- One sheet of the stator stack in a six-pole, three-phase servo motor; 540,000 sheets a year.
- The stack slides into a barrel bored to 90.05 mm and is bonded there. It must be clocked by something on its rim.
- The rotor inside is 50.8 mm across and needs 0.6 mm of running gap all round.
- Winding: nine coils, each with two sides 60° apart. Every side is 36 turns of two 0.71 mm wires (0.77 with enamel), with 0.25 mm insulation round it.
- Field in the gap is about 0.9 T over 50° of each 60° pole. It alternates at 200 Hz at 4,000 rpm.
- Sheets are joined without welding or rivets.

Nine coils have 18 sides, so the sheet has 18 slots, one for each pole and phase. At 200 Hz, 0.5 mm M400-50A is thin enough for a moderate iron loss. At this number a progressive die is the only sensible process; the strip carries bonding varnish, so the sheets are baked into a stack.

The bore is 52 mm. Teeth are 4.6 mm wide with parallel sides: the slot pitch is 9.1 mm, so they carry 0.9 × 9.1 / 4.6 = 1.8 T. Wider teeth would cost copper room. The slots end at a radius of 38 mm, leaving 7 mm of back iron at about 1.5 T. Each slot has some 70 mm² for 28.5 mm² of bare copper. Its 2.2 mm mouth lets the wires in singly and keeps most of the bore closed.

A 3 mm round notch at the rim lines up the sheets and clocks the stack. It lies behind a tooth, where there is iron to spare.

The model, in build123d:

```python
"""Stator lamination."""

from math import cos, radians, sin, tan
from build123d import *

STATOR_D = 90
STATOR_BORE = 52
SHEET_T = 0.5
SLOTS, TOOTH_W, SLOT_GAP, TIP_AT, SLOT_FROM, SLOT_TO, SLOT_R = 18, 4.6, 2.2, 27, 27.6, 38, 1.5
STACK_NOTCH_D, STACK_NOTCH_ANGLE = 3, 50


def polar(r, angle):
    return r * cos(radians(angle)), r * sin(radians(angle))


def slot_half(u, inset=0):
    """Half the width of a slot between parallel teeth, at u from the axis."""
    half = radians(180 / SLOTS)
    return u * tan(half) - (TOOTH_W / 2 + inset) / cos(half)


def slot_body(inset=0):
    """The part of a slot that the winding fills, along +X."""
    end = SLOT_TO - inset
    with BuildSketch() as sketch:
        Polygon((SLOT_FROM, -slot_half(SLOT_FROM, inset)), (end, -slot_half(end, inset)), (end, slot_half(end, inset)), (SLOT_FROM, slot_half(SLOT_FROM, inset)), align=None)
        fillet(sketch.vertices().group_by(Axis.X)[-1], SLOT_R - inset)
    return sketch.sketch


def slot_mouth():
    with BuildSketch() as sketch:
        Polygon((TIP_AT, -SLOT_GAP / 2), (SLOT_FROM, -slot_half(SLOT_FROM)), (SLOT_FROM, slot_half(SLOT_FROM)), (TIP_AT, SLOT_GAP / 2), align=None)
    return sketch.sketch


body, mouth = slot_body(), slot_mouth()
with BuildPart() as part:
    with BuildSketch():
        Circle(STATOR_D / 2)
        Circle(STATOR_BORE / 2, mode=Mode.SUBTRACT)
        with PolarLocations(0, SLOTS):
            add(body, mode=Mode.SUBTRACT)
            add(mouth, mode=Mode.SUBTRACT)
        with PolarLocations(TIP_AT - 1, SLOTS):
            Rectangle(2, SLOT_GAP, mode=Mode.SUBTRACT)
        with Locations(polar(STATOR_D / 2, STACK_NOTCH_ANGLE)):
            Circle(STACK_NOTCH_D / 2, mode=Mode.SUBTRACT)  # lines up the sheets, and clocks the stack on its way into the barrel
    extrude(amount=SHEET_T)

result = part.part
```
